Needed: the lower half of a hoist gearbox, 600 a year, which holds grease and carries the motor. Datum is the motor's axis and the frame plate's face; x runs along the case. Heights count from the plate along the motor's axis, which lies level in the hoist; the wall toward +y is then the lowest. The motor hangs below on a 44 mm spigot and four M8 screws at radius 64 (±95 and ±145 degrees). The output shaft lies at (121.5, 0) in an 80 x 18 mm roller bearing under up to 29 kN, with a 40 x 55 mm lip seal below; the lay shaft lies at (43.8, -28.7) in a 47 x 14 mm bearing. Both bearings end 25 mm above the plate. Gears of 139 and 90 mm turn on these axes. The lid joins at 58 mm, with four M8 screws at (-23, ±76) and (80, ±76) and 6 mm dowels at (228, 0) and (-26, 28). Four M12 screws at radius 203 (±18 and ±162 degrees) and 10 mm dowels at (228, 0) and (-228, 20) hold the case to the plate. The two screws at ±18 degrees also pass through the lid and clamp its nose. A cam switch stands at (-121.5, 0) on two M5 screws at (-163.5, 0) and (-79.5, 0), with its neck in a 25 mm hole. Beside it are a terminal strip on two M5 screws at (-190, ±33), an M5 earth screw at (-212, 42), and lead holes of 14 mm at (-98, -62) and 9 mm at (-118, -50). A cover shuts over them, on four M5 screws at (-62, ±80) and (-150, ±80).

The shape is a deep tray with bosses and a flat tail, which suits a casting. Six hundred a year don't pay for a die, so I choose sand-cast A356 with 1.5 degrees of draft. A welded steel case would be heavier and leak at more seams.

The case is 176 mm wide, with walls of 7.5 mm at the rim and 10 at the floor, which leaves about 5 mm beside the lay shaft's gear. One pad surrounds both bearings, with 10 mm of metal round the larger seat. There the load is 29,000 / (80 x 18) = 20 MPa, low for this alloy.

Both bearing seats are milled in one set-up and held to a position of 0.03 mm from the lid's dowel holes, so the shafts stay parallel when the lid goes on. The output bearing's seat is tight; the lay bearing slides in its own. The tail is a 10 mm floor outside the grease space, where the cam switch stays clean. A drain hole goes through the side wall.

The part in CadQuery (millimetres):

```python
"""Gear case. Bridges the 300 mm opening in the frame plate. The motor hangs under it, and the cam switch stands on its tail.

The motor's axis is x = y = 0, and the frame plate's face is z = 192, not 0. In the hoist z lies level, and the wall toward +y is the lowest.
"""

import cadquery as cq
from math import acos, atan2, cos, degrees, radians, sin, sqrt, tan

PITCH = {3: 0.5, 4: 0.7, 5: 0.8, 6: 1, 8: 1.25, 10: 1.5, 12: 1.75, 16: 2, 20: 2.5, 36: 4}
CLEAR = {3: 3.2, 4: 4.5, 5: 5.5, 6: 6.6, 8: 9, 10: 11, 12: 13.5, 16: 17.5}
BEARINGS = {"6204": (20, 47, 14), "6205": (25, 52, 15), "6306": (30, 72, 19), "6207": (35, 72, 17), "NJ206": (30, 62, 16), "NJ208": (40, 80, 18),
            "NJ204": (20, 47, 14), "6201": (12, 32, 10), "LR5201": (12, 35, 15.9)}
LEAD_IN = 0.5
SNUG = 0.012
FLOATING = 0.02  # play of an outer ring that slides in its seat (G7)
PLATE_Y = 192
BOLT_R = 203
FOOT_ANGLE = 18
HELIX = 15
FIRST_M = 1.25
FIRST_Z = (13, 68)
SECOND_M = 2
SECOND_Z = (14, 66)
LAST_M = 3
LAST_Z = (15, 96)
FIRST_A, SECOND_A = (m * sum(z) / 2 / cos(radians(HELIX)) for m, z in ((FIRST_M, FIRST_Z), (SECOND_M, SECOND_Z)))
LAST_A = LAST_M * (LAST_Z[1] - LAST_Z[0]) / 2
LAY_X = (FIRST_A**2 - SECOND_A**2 + LAST_A**2) / (2 * LAST_A)
LAY, OUTPUT, CAM_SWITCH = (LAY_X, -sqrt(FIRST_A**2 - LAY_X**2)), (LAST_A, 0), (-LAST_A, 0)
LOW_SEAT = 217
BEARING_RIB = 8
OUTPUT_SEAL = (40, 55, 6)
CASE_W, CASE_BACK, CASE_TAIL, TAIL_R, CASE_NOSE = 176, -35, -252, 62, [(178, 88, 20), (226, 60, 20), (240, 15, 30)]
CASE_FLOOR = 202
CASE_TOP = 250
CASE_WALL = 9
CASE_DRAFT = 1.5
CASE_SCREWS = [(x, y) for x in (-23, 80) for y in (-76, 76)]
CASE_DOWELS = [(228, 0), (-26, 28)]
DRAIN, DRAIN_FACE = (-2, 85.5, 228), 20  # in the wall that lies lowest as the case is mounted
EARTH_SCREW = (-212, 42)
FOOT_DOWELS = [(228, 0), (-228, 20)]  # the dowels take the output shaft's force into the frame plate
MOTOR_SPIGOT = 44
CAP_FROM = -40
CAP_SCREWS = [(x, y) for x in (-62, -150) for y in (-80, 80)]
SWITCH_SCREWS = [(CAM_SWITCH[0] + x, 0) for x in (-42, 42)]
LEAD_HOLES, STRIP_SCREWS = ((-98, -62, 14), (-118, -50, 9)), [(-190, y) for y in (-33, 33)]
MOTOR_SCREW_R = 64
MOTOR_SCREW_ANGLES = (-145, -95, 95, 145)


def polar(r, *angles):
    return [(r * cos(radians(a)), r * sin(radians(a))) for a in angles]


NOSE_FEET, TAIL_FEET = polar(BOLT_R, -FOOT_ANGLE, FOOT_ANGLE), polar(BOLT_R, 180 - FOOT_ANGLE, 180 + FOOT_ANGLE)
MOTOR_SCREWS = polar(MOTOR_SCREW_R, *MOTOR_SCREW_ANGLES)


def outline(corners, z):
    """A polygon at height z. Each corner (x, y, r) is rounded."""
    points, arcs = [cq.Vector(x, y, 0) for x, y, _ in corners], []
    for k, (p, (_, _, r)) in enumerate(zip(points, corners)):
        a = (points[k - 1] - p).normalized()
        b = (points[(k + 1) % len(points)] - p).normalized()
        half = a.getAngle(b) / 2
        arcs.append((p + a * (r / tan(half)), p + (a + b).normalized() * (r / sin(half) - r), p + b * (r / tan(half))))
    wire = cq.Workplane(origin=(0, 0, z)).moveTo(arcs[-1][2].x, arcs[-1][2].y)
    for start, middle, end in arcs:
        wire = wire.lineTo(start.x, start.y).threePointArc((middle.x, middle.y), (end.x, end.y))
    return wire.close()


def drill(points, d, z, height):
    """Round tools that start at height z; a negative height goes down."""
    return cq.Workplane(origin=(0, 0, z)).pushPoints(points).circle(d / 2).extrude(height)


def seat(at, d, mouth, floor):
    """A bore along z with a lead-in at its mouth."""
    s = 1 if mouth > floor else -1
    return (
        cq.Workplane("XZ", origin=(*at, 0))
        .polyline([(0, floor), (d / 2, floor), (d / 2, mouth - s * LEAD_IN), (d / 2 + LEAD_IN, mouth), (0, mouth)])
        .close()
        .revolve(360, (0, 0, 0), (0, 1, 0))
    )


def tap(points, d, z, depth):
    """Blind tapped holes, drilled three pitches deeper."""
    return drill(points, d, z, -depth).union(drill(points, d - PITCH[d], z, -depth - 3 * PITCH[d]))


def case_outline(back, z, inset=0):
    """The gear case seen along z, from x = back to its nose."""
    half = [(back, CASE_W / 2, TAIL_R if back == CASE_TAIL else 12 if inset < CASE_WALL else 16), *CASE_NOSE]
    wire = outline([(x, -y, r) for x, y, r in half] + half[::-1], z)
    return wire.offset2D(-inset) if inset else wire


def cap_outline(z, inset=0):
    x0, x1, y = CASE_TAIL + inset, CAP_FROM - inset, CASE_W / 2 - inset
    return outline([(x0, -y, TAIL_R - inset), (x1, -y, 16 - inset), (x1, y, 16 - inset), (x0, y, TAIL_R - inset)], z)


def bearing_pad(big, small, z):
    """One boss round the bearings of the output shaft and the lay shaft."""
    way = degrees(atan2(LAY[1], LAY[0] - LAST_A))
    spread = degrees(acos((big - small) / SECOND_A))
    a, b, c = ((OUTPUT[0] + x, OUTPUT[1] + y) for x, y in polar(big, way + spread, way + 180, way - spread))
    d, e, f = ((LAY[0] + x, LAY[1] + y) for x, y in polar(small, way - spread, way, way + spread))
    return cq.Workplane(origin=(0, 0, z)).moveTo(*a).threePointArc(b, c).lineTo(*d).threePointArc(e, f).close()


def case_bosses(screw):
    return [*[(p, screw) for p in CASE_SCREWS], *[(p, screw + 4) for p in NOSE_FEET], *[(p, 9) for p in CASE_DOWELS]]


def cone(at, r, start, end):
    """A drafted boss or pocket that has radius r at its narrow end."""
    height = abs(end - start)
    return cq.Workplane(
        obj=cq.Solid.makeCone(r + height * tan(radians(CASE_DRAFT)), r, height, pnt=cq.Vector(*at, start), dir=cq.Vector(0, 0, end - start))
    )


def case_casting():
    case = (
        case_outline(CASE_TAIL, PLATE_Y).extrude(CASE_FLOOR - 1 - PLATE_Y, taper=CASE_DRAFT)
        .union(case_outline(CASE_BACK, PLATE_Y).extrude(CASE_TOP - PLATE_Y, taper=CASE_DRAFT))
        .union(cap_outline(CASE_FLOOR - 2, 0.5).extrude(2, taper=CASE_DRAFT))
        .cut(case_outline(CASE_BACK, CASE_TOP, CASE_WALL).extrude(CASE_FLOOR + 1 - CASE_TOP, taper=CASE_DRAFT))
    )
    within = case_outline(CASE_BACK, PLATE_Y, 3).extrude(CASE_TOP - PLATE_Y, taper=CASE_DRAFT)
    for at, r in case_bosses(10):
        case = case.union(cone(at, r, CASE_FLOOR, CASE_TOP).intersect(within))
    return (
        case.union(bearing_pad(50, 32, CASE_FLOOR).extrude(LOW_SEAT - CASE_FLOOR, taper=CASE_DRAFT))
        .cut(cone(OUTPUT, 36, LOW_SEAT, CASE_FLOOR + 1))
        .cut(cone(LAY, 18, LOW_SEAT, CASE_FLOOR + 4))
    )


def case_bores():
    """(place, diameter, mouth, floor) of the seats for the two bearings, the motor and the seal."""
    (_, out_d, out_w), (_, lay_d, lay_w) = BEARINGS["NJ208"], BEARINGS["6204"]
    return [(OUTPUT, out_d - SNUG, LOW_SEAT, LOW_SEAT - out_w), (LAY, lay_d + FLOATING, LOW_SEAT, LOW_SEAT - lay_w),
            ((0, 0), MOTOR_SPIGOT, PLATE_Y, LOW_SEAT + 1), (OUTPUT, OUTPUT_SEAL[1], PLATE_Y, CASE_FLOOR + 2)]


case = case_casting()
for bore in case_bores():
    case = case.cut(seat(*bore))
at, d, _, floor = case_bores()[1]
case = (
    case.cut(drill([at], d - BEARING_RIB, floor, -1))
    .cut(drill(NOSE_FEET + TAIL_FEET, CLEAR[12], CASE_TOP, PLATE_Y - CASE_TOP))
    .cut(drill(MOTOR_SCREWS, CLEAR[8], CASE_FLOOR + 2, -20))
    .cut(drill(MOTOR_SCREWS[1:3], 14, CASE_FLOOR + 2, -2))
    .cut(tap(CASE_SCREWS, 8, CASE_TOP, 18))
    .cut(drill(CASE_DOWELS, 6, CASE_TOP, -9))
    .cut(drill(FOOT_DOWELS, 10, PLATE_Y, 11))
    .cut(drill([*CAP_SCREWS, *SWITCH_SCREWS, *STRIP_SCREWS, EARTH_SCREW], 5, CASE_FLOOR, -20))
    .cut(drill([CAM_SWITCH], 25, CASE_FLOOR, -20))
)
for x, y, d in LEAD_HOLES:
    case = case.cut(drill([(x, y)], d, CASE_FLOOR, -20))
case = case.cut(cq.Workplane("XZ", origin=DRAIN).circle(DRAIN_FACE / 2).extrude(-CASE_WALL))
case = case.cut(cq.Workplane("XZ", origin=DRAIN).circle(12 / 2).extrude(CASE_WALL))

result = case
```
